- Side of a table's cutlery drawer, which slides on it; two per drawer, 240 a year. One pattern for left and right.
- Datum: the drawer's underside and outer face.
- Front and back boards: inner faces 425 mm apart. Each has three dovetail sockets, 10 deep, 15 wide at the far end, 14° slopes, centred 26, 47 and 68 mm up and at full width to 8 mm in from the outer face.
- Bottom panel: 6 thick, its underside 8 mm up, its edge 9.5 mm in from the outer face. It slides in from behind.
- Below, a ledge reaches 16.5 mm in from the outer face, with a 0.5 mm gap to the rail ahead of it. A guide stands 1 mm outside.
- Above, the frame is 83 mm up.
- Loads: 5 kg in the drawer; a careless tug of 100 N when it reaches its stop, which acts on the back board.

This board is both wall and runner, so it has to wear well along its lower edge. Oak 15 mm thick does that, waxed, and fits on the ledge. The height of 81.5 mm leaves 1.5 mm under the frame.

Three tails at each end, 8 mm thick and 9.8 mm long, lock against the pull, so the joint doesn't rely on glue alone. They are flush with the outer face, and the inner 7 mm of the board butts against the front and back.

A groove 6.5 mm high and 6 mm deep takes the bottom and leaves 9 mm of wall. It ends 14.5 mm up, below the lowest tail, so it cuts none of them.

The lower corners are chamfered 3 mm at both ends. They ride over the gap in the running surface, and the drawer goes back in without catching. The board is the same end for end, so it serves left and right. It is sawn, and the joints are routed.

CAD program (FreeCAD, mm):

```python
"""Drawer side."""

from math import radians, tan

import FreeCAD as App
import Part
from FreeCAD import Vector

BLOCK = 75
APRON_SETBACK = 7.5
RAIL, RAIL_DROP = BLOCK - 2 * APRON_SETBACK, 133  # side of the square drawer rail, and depth of its centre below the tabletop's underside
TOP_RAIL_T = 20
FIT = 0.2
DOVETAIL_ANGLE = 14
TAIL_SLOPE = tan(radians(DOVETAIL_ANGLE))
DRAWER_L = 450
DRAWER_T = 15
HEADROOM = 1.5
DRAWER_H = RAIL_DROP - RAIL / 2 - TOP_RAIL_T - HEADROOM
TAIL_W, TAIL_L, TAIL_T, TAIL_R, TAIL_ZS = 15, 10, 8, 3, (26, 47, 68)
SIDE_L = DRAWER_L - TAIL_L - DRAWER_T
BOTTOM_Z = 8
GROOVE = 6
GROOVE_W = 6.5
LEAD_IN = 3  # chamfer on the lower corners, at both ends


def prism(points, thickness):
    """Extrude a closed outline of (x, z) points along +y."""
    outline = Part.makePolygon([Vector(x, 0, z) for x, z in points + points[:1]])
    return Part.Face(outline).extrude(Vector(0, thickness, 0))


def dovetail(width, length, thickness, root_r):
    """A tail along +x on a strip of its board, with the router's radius at its root."""
    root = width / 2 - length * TAIL_SLOPE
    strip = width / 2 + 0.75 * root_r
    tail = prism([
        (-root_r, -strip), (0, -strip), (0, -root), (length, -width / 2),
        (length, width / 2), (0, root), (0, strip), (-root_r, strip),
    ], thickness)
    root_edges = [
        e for e in tail.Edges
        if abs(e.CenterOfMass.x) < 1 and abs(e.CenterOfMass.z) < root + 1
    ]
    return tail.makeFillet(root_r, root_edges)


side = prism([
    (-SIDE_L / 2 + LEAD_IN, 0), (SIDE_L / 2 - LEAD_IN, 0), (SIDE_L / 2, LEAD_IN),
    (SIDE_L / 2, DRAWER_H), (-SIDE_L / 2, DRAWER_H), (-SIDE_L / 2, LEAD_IN),
], DRAWER_T)

tail = dovetail(TAIL_W - FIT, TAIL_L - FIT, TAIL_T, TAIL_R)
mirrored_tail = tail.mirror(Vector(0, 0, 0), Vector(1, 0, 0))
tails = []
for z in TAIL_ZS:
    tails.append(tail.translated(Vector(SIDE_L / 2, 0, z)))
    tails.append(mirrored_tail.translated(Vector(-SIDE_L / 2, 0, z)))
side = side.multiFuse(tails)

groove = Part.makeBox(SIDE_L, 2 * GROOVE, GROOVE_W, Vector(-SIDE_L / 2, DRAWER_T - GROOVE, BOTTOM_Z))
result = side.cut(groove).removeSplitter()
Part.show(result)
```
